Our spraying cart has a mast that tilts on two bearings, one at each side of the frame. Design the plate that carries one bearing housing; we need ten a year, and left and right should be the same piece.

Take the bearing's axis as datum. The plate lies against the inner faces of two upright 30 mm profiles with 8 mm slots. Their centrelines are 50 mm ahead of the axis and 80 mm behind it. The first ends 75 mm above the axis; the second ends 65 mm above it, under a level profile that is flush with its inner face. The housing enters from outside: a 38 mm barrel, and a 60 mm flange with four 5.5 mm holes on a 49 mm circle, at 45°. The bearing's middle sits 33.5 mm inboard of the plate's and carries 1.0 kN downward.

A belt-tensioning block, 40 x 12 mm, bolts to the outer face with two M5 screws 28 mm apart. Its middle is 40 mm behind and 69 mm below the axis. Lime splashes everywhere.

The load is modest but it hangs inboard: 1.0 kN x 33.5 mm = 33.5 N m tries to twist the plate between the posts. The nearer post takes 80/130 of it, 20.6 N m. Above and below the housing's hole 112 mm of plate are left, with a shear of 3 x 20,600 / (112 x 5²) = 22 MPa, so 5 mm of 6061-T6 is ample.

The outline is a plain 160 x 150 mm rectangle with 8 mm corners. It covers the full width of both posts and is bolted to each by two M6 screws, 114 mm apart in height, which resist the twist. The housing's hole is 38.2 mm, so the barrel locates in it and the flange screws only clamp.

All six M5 holes are tapped through the plate, six turns each, so no nuts are needed on the inside. Laser cutting gives the outline and the large holes without tooling; the threads are drilled and tapped in a jig. Black anodising alone doesn't protect the surface here: wet lime, at about pH 12, dissolves the oxide layer and then the aluminium. The plate must also get two-part epoxy paint, 0.1 mm thick, on every face and edge still bare once it is bolted to the posts, before the housing and the block go on. The housing's hole and the threads are masked, and the hole is greased when the housing goes in. With no countersinks or steps, one piece serves both sides.

CAD program (CadQuery, mm):

```python
"""Upper side plate."""

import math
import cadquery as cq

PROFILE = 30
FRONT_Y = -205
PIVOT_POST_Y = -335
PIVOT_POST_Z = 780
SIDE_T = 5
UPPER_PLATE_Z, PLATE_EDGE = (630, PIVOT_POST_Z), 18  # the upper plates are set flush with the pivot posts' tops
JACK_T = 12
JACK_Y = -245
JACK_HOLES = 28
TILT_Y = -285
TILT_Z = 705
HOUSING_D = 38
HOUSING_PCD = 49
CLEAR = {3: 3.4, 4: 4.5, 5: 5.5, 6: 6.6, 8: 9}


def polar(r, angle):
    return r * math.cos(math.radians(angle)), r * math.sin(math.radians(angle))


def bolt_circle(pcd, cx=0, cy=0):
    return [(cx + x, cy + y) for x, y in (polar(pcd / 2, 45 + 90 * k) for k in range(4))]


def side_plate_screws(span):
    return [(y, z) for y in (PIVOT_POST_Y, FRONT_Y) for z in (span[0] + PLATE_EDGE, span[1] - PLATE_EDGE)]


JACK_Z = UPPER_PLATE_Z[0] + JACK_T / 2
JACK_SCREWS = [(s * JACK_HOLES / 2, 0) for s in (-1, 1)]
SIDE_PLATE_HOLES = bolt_circle(HOUSING_PCD) + [(JACK_Y - TILT_Y + x, JACK_Z - TILT_Z) for x, _ in JACK_SCREWS]
span = UPPER_PLATE_Z
axis_z = TILT_Z

plate = (
    cq.Workplane("XY")
    .moveTo((PIVOT_POST_Y + FRONT_Y) / 2 - TILT_Y, sum(span) / 2 - axis_z)
    .rect(FRONT_Y - PIVOT_POST_Y + PROFILE, span[1] - span[0])
    .extrude(SIDE_T)
    .edges("|Z")
    .fillet(8)
    .faces(">Z")
    .workplane(origin=(0, 0, 0))
    .hole(HOUSING_D + 0.2)
    .pushPoints([(y - TILT_Y, z - axis_z) for y, z in side_plate_screws(span)])
    .hole(CLEAR[6])
    .pushPoints(SIDE_PLATE_HOLES)
    .hole(5)
)

result = plate
```
